- Keeps the inner rings of two ball bearings apart in a free-running wheel.
- Bearings: 6204, 20 mm bore, 14 mm wide; the inner ring is 28.6 mm across at its shoulder.
- Each bearing sits flush with one face of a 50 mm wide hub.
- A 20 mm axle seat runs through both bearings. An M8 screw in its end clamps the whole stack against a shoulder, with up to about 16 kN.
- The spacer stands still with the axle while the wheel turns round it.
- Indoor floor dust; the bearings are sealed.
- 450 a year.

Without a spacer the end screw would squeeze the two inner rings towards each other and load the balls sideways. The length follows from the hub: 50 - 2 x 14 = 22 mm. It has to be true, so the part is turned and parted from bar, then faced from the back.

The 25.4 mm outside stays below the ring's 28.6 mm shoulder, so the spacer can't rub on anything that turns. The bore is 20.2 mm and slides over the axle.

After 0.5 mm chamfers, each end face runs from 21.2 to 24.4 mm across. The bearing ring's own corner takes 1 to 1.5 mm off at the bore, so the two touch only from 22 mm outward, or 23 mm at worst, which is 87 or 52 mm². The full 16 kN presses there with about 180 MPa, or 310 MPa at worst, which drawn free-cutting steel bears: it yields at about 375 MPa. That steel also suits a part that is nothing but turning.

CAD program (CadQuery, mm):

```python
"""Wheel spacer."""

import cadquery as cq

EDGE = 0.5  # lead-in on turned ends
FRONT_W = 50
FRONT_AXLE_D = 25.4

B6204 = (20, 47, 14, 28.6)

length = FRONT_W - 2 * B6204[2]

result = (
    cq.Workplane("XY")
    .workplane(offset=-length / 2)
    .circle(FRONT_AXLE_D / 2)
    .circle((B6204[0] + 0.2) / 2)
    .extrude(length)
    .faces("|Z")
    .edges()
    .chamfer(EDGE)
)
```
